The rider's controls sit in a box inside the right armrest. Millimetres: x ahead of the axle, y right of the middle, z from the floor.

- Seat wall: outer face y 205, top z 616. Two M4 screws come through it at x 142 and 166, z 600.
- Armrest: inner face y 235. Its opening lets a hand reach the box's outer side at x 99, z 640.
- Controls: joystick with M16 thread on top at x 203, y 210; stop button M12 facing forward; power button M12 at the opening; display 56 x 26, 1.5 deep, on top behind the joystick, with leads from its back.
- Cable: grommet for a 10 hole, from below at x 200, y 212.
- Nuts and plugs are fitted by hand from one open side, later closed by a flat lid with 2.9 tapping screws.
- Rain; firm blows on the stop button.
- 100 a year, no mould.

A hollow box with openings in five directions would need a mould with slides. Printed from PA12 powder it needs no tool, and the nylon takes blows.

The walls are 3 mm. The box is 44 mm deep, from y 188 to 232, which leaves 3 mm to the armrest. The whole side towards the rider is open, so a hand reaches every nut; three bosses of 9 mm there take the lid's screws.

The underside lies at z 617, just over the seat's wall. A solid foot reaches down outside that wall, with two 5 mm holes for melted-in M4 inserts, because threads in nylon would wear.

Behind the joystick the top slopes forward from z 656 to 644. The display lies there in a recess 1.5 mm deep with 0.3 mm of play. A 22 mm hole behind it passes the leads. In front, a level deck carries the joystick and the upright nose the stop button. Button holes have 0.4 mm of clearance.

Laid dry, the lid would let rain in at its joint, and the display through the play round it and the 22 mm hole behind. So both are bedded in an unbroken bead of neutral silicone sealant. The lid's bead runs along the 3 mm rim and round the screw hole in each boss, since water could also follow a screw. The display's runs round the 22 mm hole, where about 2 mm of the display rests on the recess's floor at the narrowest. Whoever opens the box later cuts the lid's bead and lays a new one.

CAD program (CadQuery, mm):

```python
"""Panel housing, drawn where it sits. y points left here, so places right of the middle have a negative y."""

import cadquery as cq

GROMMET_D = 10
PAN_T = 5
PAN_Y = 200
PANEL_Y = (-232, -188)
PANEL_WALL = 3
PANEL_INLET = (200, -212)
PANEL_SIDE = [(72, 617), (238, 617), (238, 644), (180, 644), (92, 656), (58, 640)]
PANEL_BUTTON, STICK_X, PANEL_BOSSES, PANEL_BOLTS = (99, 640), 203, [(76, 627), (130, 624), (178, 624)], ((142, 166), 600)


def block(x, y, z):
    return cq.Workplane(origin=(x[0], y[0], z[0])).box(x[1] - x[0], y[1] - y[0], z[1] - z[0], centered=False)


PAN_OUT = PAN_Y + PAN_T
PANEL_MID, PANEL_DECK, PANEL_NOSE = sum(PANEL_Y) / 2, PANEL_SIDE[2][1], PANEL_SIDE[1][0]
STOP_BUTTON = (PANEL_NOSE, PANEL_MID, (PANEL_SIDE[1][1] + PANEL_DECK) / 2)
(x1, z1), (x2, z2) = PANEL_SIDE[3:5]
DISPLAY = cq.Plane(origin=((x1 + x2) / 2, PANEL_MID, (z1 + z2) / 2), xDir=(x1 - x2, 0, z1 - z2), normal=(z2 - z1, 0, x1 - x2))
DISPLAY_SIZE = (56, 26, 1.5)

RIM = (0, PANEL_Y[1], 0)
DEPTH = PANEL_Y[1] - PANEL_Y[0]

body = (
    cq.Workplane("XZ", origin=RIM)
    .polyline(PANEL_SIDE)
    .close()
    .extrude(DEPTH)
    .edges("|Y")
    .fillet(4)
    .faces(">Y")
    .shell(-PANEL_WALL)
)

# the lid is bedded in silicone on the rim and the bosses
body = body.union(cq.Workplane("XZ", origin=RIM).pushPoints(PANEL_BOSSES).circle(4.5).extrude(DEPTH - PANEL_WALL))
body = body.union(block((PANEL_BOLTS[0][0] - 10, PANEL_BOLTS[0][1] + 9), (PANEL_Y[0], -PAN_OUT), (PANEL_BOLTS[1] - 8, PANEL_SIDE[0][1] + 1)))

# screw holes in the bosses and the block
body = body.cut(cq.Workplane("XZ", origin=RIM).pushPoints(PANEL_BOSSES).circle(2.3 / 2).extrude(10))
body = body.cut(cq.Workplane("XZ", origin=(0, -PAN_OUT, 0)).pushPoints([(x, PANEL_BOLTS[1]) for x in PANEL_BOLTS[0]]).circle(5 / 2).extrude(9))

# button, stop button, stick and cable inlet
body = (
    body.cut(cq.Workplane("XZ", origin=(PANEL_BUTTON[0], PANEL_Y[0], PANEL_BUTTON[1])).circle(12.4 / 2).extrude(-4))
    .cut(cq.Workplane("YZ", origin=STOP_BUTTON).circle(12.4 / 2).extrude(-4))
    .cut(cq.Workplane("XY", origin=(STICK_X, PANEL_MID, PANEL_DECK)).circle(16.4 / 2).extrude(-4))
    .cut(cq.Workplane("XY", origin=(*PANEL_INLET, PANEL_SIDE[0][1])).circle(GROMMET_D / 2).extrude(4))
)

# the display is bedded in silicone round the leads' hole
body = body.cut(cq.Workplane(DISPLAY).box(DISPLAY_SIZE[0] + 0.6, DISPLAY_SIZE[1] + 0.6, 2 * DISPLAY_SIZE[2]))
body = body.cut(cq.Workplane(DISPLAY).circle(11).extrude(5, both=True))

result = body
```
